- Function: holds a horizontal gear rack off the rear face of a bridge beam, so that the carriage's pinion can reach it.
- Beam: flat tube face; the pad is welded to it. The rack's mounting side must stand 20 mm from that face.
- Rack: 24 x 24 x 2,500 mm, teeth up. Heights from its back edge: screw line +8 mm, tooth roots +19.5 mm. Twenty M6 screws at 125 mm pitch reach 13 mm past the rack.
- Below: ball blocks pass with their upper edge at -3 mm.
- The pad must stay below the tooth roots and clear of the blocks.
- Force: 1,710 N along the rack at peak.
- One per machine, 30 a year.

The space is a slot 22.5 mm high, from the passing blocks at -3 mm to the tooth roots at +19.5 mm. A 20 mm square bar centred on the screw line runs from -2 to +18 mm. It clears the blocks by 1 mm and stays 1.5 mm below the roots, so pinion teeth that reach past the rack cannot touch it.

Its 20 mm depth is the required stand-off and gives the screws their 13 mm of thread with room to spare. The force is small for them: 1,710 N over twenty screws is 86 N each.

Bright bar in S235 arrives straight and to size, so it only needs sawing to the rack's 2,500 mm. The twenty holes are drilled and tapped in line, once the bar is welded on and can move no further. The beam's wall then closes their far ends, so the drill stops there, 20 mm deep. Less 1.5 mm for the drill's point and 3 mm for the tap's lead, that leaves 15.5 mm of full thread for the screws' 13 mm.

The blocks pass within 1 mm of the lower side, so that gap is checked along the whole length after welding.

CAD program (CadQuery, mm):

```python
"""Rack pad, along X about the middle of the bar. z = 0 is the screw line, 8 mm above the rack's back edge; the rack lies on the +Y face and the beam on the -Y face."""

import cadquery as cq

RACK_SIZE = 24
RACK_HOLE_PITCH = 125
X_RACK_L = 2500
X_RACK_HOLES = 20
RACK_PAD_T = 20

result = (
    cq.Workplane("XY")
    .box(X_RACK_L, RACK_PAD_T, RACK_SIZE - 4)
    .faces(">Y")
    .workplane(centerOption="CenterOfMass")
    .rarray(RACK_HOLE_PITCH, 1, X_RACK_HOLES, 1)
    .hole(6)
)
```
